- 150 a year, for the rear of a self-charging robot. The part carries its two charging contacts and insulates them from the chassis and from each other.
- Datum: inner face of a 4.76 mm steel lip, on the robot's centre line, 144 mm above the floor.
- Lip: opening ±51.5 wide, from 21.5 below the datum, open at the top; countersunk holes for M4 at ±62, level with the datum.
- A 1.9 mm painted skin lies outside the lip, with the same opening. Nothing may stand out beyond it.
- Contacts: copper bars 90 × 14 × 4.76, ends rounded R5, centred 11 above and 11 below the datum. Each has countersunk M4 holes at the middle and at ±32.
- Behind each bar's middle stands a copper sleeve, 8 diameter and 12 long, that takes the current to a ring terminal.
- Ceiling: a plate 22.3 above the datum.
- Duty: 29 V, 15 A, sprung dock pins; contacts may warm.

The bars warm up and are pushed by dock pins, so I want an insulator that neither softens nor creeps: phenolic laminate. Milled from plate in two set-ups, it needs no tool.

The block is 144 × 42 × 16 mm. Its flanks, 9.3 mm thick, bear on the back of the lip and take the two M4 screws in their own threads. A boss 102 mm wide fills the opening and ends flush with the skin: 4.76 + 1.9 = 6.66 mm high.

Each bar lies in a pocket with 0.2 mm of play all round, sunk 0.5 mm so that a flat metal object across the boss doesn't touch both. A 7.6 mm rib stays between the pockets. The outer screws thread into the laminate and only hold the bar. In the middle a 9 mm hole lets the sleeve through; with 10.7 mm of laminate under the bar, the 12 mm sleeve stands out behind, and the terminal clamps on metal.

The part in FreeCAD (millimetres):

```python
"""Contact block. Sits behind the rear lip; the two dock contacts lie sunk in its boss, with a rib between them.
y is the height above the floor, Z in the names, so the datum is at y = 144; z points outward from the block's back, and the datum is at z = 9.34"""

import FreeCAD as App
import Part
from FreeCAD import Vector

PLATE = 4.76
SHEET = 1.9
CONTACT, CONTACT_R, CONTACT_Z, CONTACT_X, CONTACT_SUNK, CONTACT_PLAY = (90, 14), 5, (133, 155), 32, 0.5, 0.2
BLOCK_T, BLOCK_X, BLOCK_Z, BOSS_X, BOSS_H = 16, 72, (123, 165), 51, PLATE + SHEET  # the block's boss ends flush with the skin
CONTACT_SEAT = BLOCK_T - CONTACT_SUNK - PLATE
SLEEVE_HOLE = 9


def pair(x, *ys):
    """Left and right of the middle plane."""
    return [(s * x, y) for y in ys for s in (1, -1)]


BLOCK_SCREWS = pair(BLOCK_X - 10, sum(BLOCK_Z) / 2)  # x, y


def holes(points, d, depth):
    return [Part.makeCylinder(d / 2, depth, Vector(x, y, BLOCK_T - depth)) for x, y in points]


def rounded(x0, y0, x1, y1, r, z, height):
    box = Part.makeBox(x1 - x0, y1 - y0, height, Vector(x0, y0, z))
    return box.makeFillet(r, [e for e in box.Edges if e.BoundBox.ZLength > height / 2])


block = rounded(-BLOCK_X, BLOCK_Z[0], BLOCK_X, BLOCK_Z[1], 4, 0, BLOCK_T - BOSS_H)
boss = rounded(-BOSS_X, BLOCK_Z[0], BOSS_X, BLOCK_Z[1], 4, BLOCK_T - BOSS_H, BOSS_H)
part = block.fuse(boss).removeSplitter()

half_x = CONTACT[0] / 2 + CONTACT_PLAY
half_y = CONTACT[1] / 2 + CONTACT_PLAY
for z in CONTACT_Z:
    part = part.cut(rounded(-half_x, z - half_y, half_x, z + half_y, CONTACT_R, CONTACT_SEAT, BLOCK_T))

part = part.cut(holes(BLOCK_SCREWS + pair(CONTACT_X, *CONTACT_Z), 4, BLOCK_T))
part = part.cut(holes([(0, z) for z in CONTACT_Z], SLEEVE_HOLE, BLOCK_T))

result = part.removeSplitter()
Part.show(result)
```
